Two sealed optical units lie side by side in a metal frame, and a piece is needed to hold them there. In mm: x back from the module's front, y from centre, z up from its underside.

Each unit has a neck 3.0 across, centred at y ±3.125, z 4.3, from x 14.5 to 17.8. Collars 4.0 across stand at both ends of the neck. The frame's half-round seats are above; its flat face between them is at z 4.3. The well around is 11 wide. One M1.6 screw comes from below at x 16.1, y 0, with a head 3.2 across and 1.3 high. It is tightened to 0.06 N·m. A sheet floor closes the well at z 0.15.

A cord pushes each unit back with 6 N and also wiggles it. None of that may reach the soldered leads. The piece should also pass heat to the frame. We need 200,000 a year.

I make it a bridge over both necks, die cast in zinc and plated. The die parts at the screw head's seat, and the screw hole is cored at 1.8 mm.

The bridge ends 0.15 mm below the frame's face. The screw therefore squeezes the necks and never just closes metal on metal. At 0.06 N·m it pulls about 0.06 / (0.2 × 0.0016) = 190 N, some 95 N on each neck. The neck is gripped above and below, so at a friction of 0.15 it holds 2 × 0.15 × 95, about 28 N, over four times the cord's 6 N.

The seats are 3.1 mm across, so each 3.0 mm neck drops in freely and bears on the bottom. The piece is 3.1 mm long, which fits between the collars, and 10.8 wide in the 11 mm well.

Two feet beside the screw's head reach down to z 0.3, level with the head, and close most of the well.

The weak place is the section at the hole. There 95 × 3.1 N·mm gives about 210 MPa, close to yield, so the torque must be controlled.

CAD program (CadQuery, mm):

```python
"""Retainer. A bridge over both necks. It stops short of the frame's face, so its screw squeezes them."""

import cadquery as cq

PITCH = 6.25
PORT_END = 14.5
AXIS_Z = 4.3
PORT_YS = (PITCH / 2, -PITCH / 2)
SHEET = 0.15
FIT = 0.05
PLAY = 0.1
DRAFT = 1
UNDER = SHEET + FIT
SADDLE_END = 17.7
WELL_W = 11
NECK_D = 3
CLAMP_X, CLAMP_Z, CLAMP_GAP, CLAMP_HOLE, HEAD_ROOM = (PORT_END + SADDLE_END) / 2, 1.6, 0.15, 1.8, 3.6
RETAINER_W, RETAINER_Z = WELL_W - 2 * PLAY, UNDER + PLAY
SEAT_D = NECK_D + 2 * FIT  # in frame and retainer: each neck bears on the bottom of its seat and clears the plated flanks

plan = cq.Sketch().rect(SADDLE_END - PORT_END - 2 * FIT, RETAINER_W).vertices().fillet(0.3).reset()
retainer = (
    cq.Workplane("XY", origin=(CLAMP_X, 0, CLAMP_Z))
    .placeSketch(plan)
    .extrude(AXIS_Z - CLAMP_GAP - CLAMP_Z, taper=DRAFT)
)

# feet beside the screw's head close most of the well, down to 0.15 mm above the sheet floor
feet_plan = plan.copy().reset().rect(SADDLE_END - PORT_END, HEAD_ROOM, mode="s").reset()
feet = (
    cq.Workplane("XY", origin=(CLAMP_X, 0, CLAMP_Z))
    .placeSketch(feet_plan)
    .extrude(RETAINER_Z - CLAMP_Z, taper=DRAFT)
)

seats = (
    cq.Workplane("YZ", origin=(PORT_END, 0, 0))
    .pushPoints([(y, AXIS_Z + FIT) for y in PORT_YS])
    .circle(SEAT_D / 2)
    .extrude(SADDLE_END - PORT_END)
)
screw_hole = cq.Workplane("XY", origin=(CLAMP_X, 0, 0)).circle(CLAMP_HOLE / 2).extrude(AXIS_Z)

result = retainer.union(feet).cut(seats).cut(screw_hole)
```
